One wheel of a small trolley has to be set against its beam until there is no play, and then locked. Design the piece that carries that wheel's bearing below the trolley plate.

Datum is the plate's underside. The plate is 6 mm thick and has a 10 mm hole, whose axis is 11 mm from the side of the beam. The bearing, a 625 (5 x 16 x 5), has its upper face 29.5 mm down. The wheel around it is 12 mm wide and centred on it, so the bearing sits 3.5 mm inside. An M5 screw comes up through everything to a wide washer (5.3 x 15 x 1.2) and lock nut on top of the plate.

The wheel must shift at least 0.5 mm either way, and it presses on the beam with about 40 N. People will adjust it with an ordinary spanner. 24 a year.

Setting play with one spanner suggests an eccentric: the piece turns in the plate's hole, and its bore lies 0.75 mm off that axis. The wheel can then shift 0.75 mm either way, and the screw's nut locks it.

Hexagon bar of 14 mm gives the spanner flats without milling. Its corners reach 8.1 mm from the axis, 2.9 mm short of the beam. The hexagon is 24.5 mm long and ends 1.5 mm above the wheel. An 8 mm nose goes on to the bearing at 29.5 mm. With the 5.2 mm bore off centre, the nose is only 0.65 mm thick on one side. The nut loads it far more than the wheel's 40 N: at 2 N m an M5 screw pulls with about 2 kN, which puts some 150 MPa on the thin side. Drawn free-cutting steel yields at about 375 MPa, so the nose holds. At the 5.5 N m that an M5 screw can take it would yield, so the nut is tightened to 2 N m and no more.

The pilot is 9.95 mm across and 5.5 long, shorter than the plate, so the nut clamps the plate and not the pilot. It is turned from free-cutting steel and zinc plated.

CAD program (CadQuery, mm):

```python
"""Slide eccentric, drawn upside down: z = 0 is the plate's underside, and +z runs down to the bearing."""

import math
import cadquery as cq

CELL = 30
HALF = CELL / 2
BEARING_625 = (5, 16, 5)
bore, nose, nose_l, foot, pilot, throw = 5.2, 8, 5, 14, 10, 0.75
PILOT_FIT, PILOT_L = 0.05, 5.5
LEAD_IN = 0.4
SLIDE_H = 17
SLIDE_REACH = HALF + SLIDE_H - BEARING_625[2] / 2
reach = SLIDE_REACH

bush = (
    cq.Workplane("XY")
    .polygon(6, foot / math.cos(math.pi / 6))
    .extrude(reach - nose_l)
    .faces(">Z").workplane(origin=(0, 0, 0))
    .circle(nose / 2)
    .extrude(nose_l)
    .faces("<Z").workplane(origin=(0, 0, 0))
    .circle((pilot - PILOT_FIT) / 2)
    .extrude(PILOT_L)
    .faces("<Z").edges()
    .chamfer(LEAD_IN)
    .faces(">Z").workplane(origin=(throw, 0, 0))
    .hole(bore)
)

result = bush
```
